At the end of each drone arm a motor stands on this piece. Datum: where the motor's vertical axis meets the arm tube's axis, x outboard.

- Carbon tube 18 mm across, ending at x = −25. The piece must be able to turn on it for levelling and then hold.
- A separate half shell closes the joint from below. It has clearance holes for M2.5 screws at x = −55 and −27, y = ±11.25. The screws reach up to z = 5.
- Motor: M3 screws from below on circles of 16, 19 or 25 mm, and a shaft end up to 9 mm across.
- Three motor leads go down and into the tube's open end.
- 15 N up in flight, 15 N down in a hard landing, on the motor's axis.
- Low mass, at the end of a long lever. 1,600 a year, no casting tools.

Plate and upper half socket are milled in one piece from 6061, so no joint between them can loosen. The plate is 2.5 mm thick, 64 mm long and 33 mm wide. Its weakest section is at the inner lead slot, where 21 mm remains, less the slot's broken edges: 15 × 16 / 21.4 mm³ = 11 MPa.

The tube ends short of the motor, so the motor's screws are free from below. Four slots, 3.4 mm wide at 45° to the arm, take circles from 15 to 27 mm round a 9.5 mm centre hole. Two slots of 6 × 12 mm flank them, and the inner one drops the leads beside the tube's end. On sharp edges vibration would chafe the leads through, so both lead slots have their edges broken by 0.5 mm, above and below.

The half socket is bored 18 mm with a 1 mm wall. It stops 0.25 mm above the tube's axis, so it can close on the tube and grip. Its M2.5 threads sit in lugs, and the outer pair runs up into the plate as bosses. No end mill can cut the upright inside corners beside lugs and bosses sharp, so they have a 1.5 mm radius, for a 3 mm cutter; nothing sits in them. Fully round lug ends would leave only 1.25 mm of straight flank for it, so the lugs have 2.5 mm corners, which leave 1.75 mm. The sleeve's sides stand upright as high as the inner lugs, so that the cutter can follow them. Above that, the ball cutter that rounds the sleeve may leave its own radius against the saddle's end.

The part in CadQuery (millimetres):

```python
"""Motor seat. The motor's plate and the upper half of its socket, in one."""

import math

import cadquery as cq

MOTOR_R = 500
M2_5 = 2.5
M2_5_CORE = 2.05
THREAD_DEPTH, CORE_DEPTH = 7, 8.5  # blind in the outer pair; the inner pair runs through its lugs
PIVOT_R = 114
TUBE_D = 18
TUBE_L = 340
TUBE_SEAT = 21
SEAT_L, SEAT_W, SEAT_MID, SEAT_CORNER = 64, 33, -6, 9
SEAT_T = 2.5
SHAFT_HOLE_D = 9.5
MOTOR_SLOT_W, MOTOR_SLOT_FROM, MOTOR_SLOT_TO = 3.4, 7.5, 13.5  # M3 motor patterns 16, 19 and 25
LEAD_SLOT_W, LEAD_SLOT_L, LEAD_SLOT_X = 6, 12, 16
LEAD_SLOT_EDGE = 0.5  # broken above and below, so that the leads don't chafe
SOCKET_D, SOCKET_FROM = 20, -58
TUBE_END = PIVOT_R + TUBE_SEAT + TUBE_L - MOTOR_R
SOCKET_LIP = 1  # in the half shell below: it stops on the tube's end and sets the motor's radius
SOCKET_TO = TUBE_END + SOCKET_LIP
SOCKET_GAP = 0.5  # stays open, so that the halves grip
LUG_W, LUG_Y = 6, 11.25
LUG_H = 5
LUG_CORNER, LUG_ROOT = 2.5, 1.5  # the root is for a 3 mm cutter, and the corner leaves it enough straight flank
LUG_XS = (SOCKET_FROM + LUG_W / 2, SOCKET_TO - LUG_W / 2)
SOCKET_SCREWS = [(x, y) for x in LUG_XS for y in (-LUG_Y, LUG_Y)]
LUG_ROOTS = [(x, y) for x in (LUG_XS[0] + LUG_W / 2, LUG_XS[1] - LUG_W / 2) for y in (-SOCKET_D / 2, SOCKET_D / 2)]
SEAT_UNDER = SOCKET_D / 2
SEAT_TOP = SEAT_UNDER + SEAT_T


def socket_block(width, height):
    """A block over the socket's length, standing on the split."""
    return cq.Workplane("XY", origin=(SOCKET_FROM, 0, SOCKET_GAP / 2)).box(
        SOCKET_TO - SOCKET_FROM, width, height, centered=(False, True, False))


def add_lugs(block, xs, roots, height):
    """The block with rounded lugs across it at each x, and with its roots filleted."""
    lugs = (
        cq.Workplane("XY", origin=(0, 0, SOCKET_GAP / 2))
        .pushPoints([(x, 0) for x in xs])
        .box(LUG_W, 2 * LUG_Y + LUG_W, height, centered=(True, True, False))
        .edges("|Z").fillet(LUG_CORNER)
    )
    return (
        block.union(lugs)
        .edges("|Z")
        .filter(lambda e: any(math.hypot(e.Center().x - x, e.Center().y - y) < 0.1 for x, y in roots))
        .fillet(LUG_ROOT)
    )


def half_socket():
    """A half sleeve above the split, with two lugs on each upright side, before it is bored."""
    sleeve = (
        cq.Workplane("YZ", origin=(SOCKET_FROM, 0, 0))
        .circle(SOCKET_D / 2)
        .extrude(SOCKET_TO - SOCKET_FROM)
        .intersect(socket_block(2 * SOCKET_D, SOCKET_D))
    )
    height = LUG_H - SOCKET_GAP / 2
    sides = add_lugs(socket_block(SOCKET_D, height), LUG_XS, LUG_ROOTS, height)
    return sleeve.union(sides)


half = half_socket()

half_flat = math.sqrt((SEAT_L / 2) ** 2 - (SEAT_W / 2) ** 2)
plate = (
    cq.Workplane("XY", origin=(SEAT_MID, 0, SEAT_UNDER))
    .moveTo(-half_flat, -SEAT_W / 2)
    .lineTo(half_flat, -SEAT_W / 2)
    .threePointArc((SEAT_L / 2, 0), (half_flat, SEAT_W / 2))
    .lineTo(-half_flat, SEAT_W / 2)
    .threePointArc((-SEAT_L / 2, 0), (-half_flat, -SEAT_W / 2))
    .close()
    .extrude(SEAT_T)
    .edges("|Z").fillet(SEAT_CORNER)
)

# saddle and screw bosses under the plate
saddle_h = SEAT_UNDER - SOCKET_GAP / 2
saddle = (
    cq.Workplane("XY", origin=(SEAT_MID, 0, SOCKET_GAP / 2))
    .circle(SEAT_L / 2)
    .extrude(saddle_h)
    .intersect(socket_block(SOCKET_D, saddle_h))
)
saddle = add_lugs(saddle, LUG_XS[1:], LUG_ROOTS[2:], saddle_h)

bore = (
    cq.Workplane("YZ", origin=(SOCKET_FROM, 0, 0))
    .circle(TUBE_D / 2)
    .extrude(SOCKET_TO - SOCKET_FROM)
)
openings = (
    cq.Workplane("XY", origin=(0, 0, SEAT_UNDER))
    .circle(SHAFT_HOLE_D / 2)
    .polarArray((MOTOR_SLOT_FROM + MOTOR_SLOT_TO) / 2, 45, 360, 4)
    .slot2D(MOTOR_SLOT_TO - MOTOR_SLOT_FROM + MOTOR_SLOT_W, MOTOR_SLOT_W)
    .pushPoints([(-LEAD_SLOT_X, 0), (LEAD_SLOT_X, 0)])
    .slot2D(LEAD_SLOT_L, LEAD_SLOT_W, 90)
    .extrude(SEAT_T)
)
seat = plate.union(saddle).union(half).cut(bore).cut(openings)

seat = (
    seat.edges("not |Z")
    .filter(lambda e: abs(abs(e.Center().x) - LEAD_SLOT_X) < LEAD_SLOT_W / 2 + 0.1
            and abs(e.Center().y) < LEAD_SLOT_L / 2 + 0.1)
    .chamfer(LEAD_SLOT_EDGE)
)

threads = cq.Workplane("XY").pushPoints(SOCKET_SCREWS).circle(M2_5 / 2).extrude(THREAD_DEPTH)
cores = cq.Workplane("XY").pushPoints(SOCKET_SCREWS).circle(M2_5_CORE / 2).extrude(CORE_DEPTH)

result = seat.cut(threads).cut(cores)
```
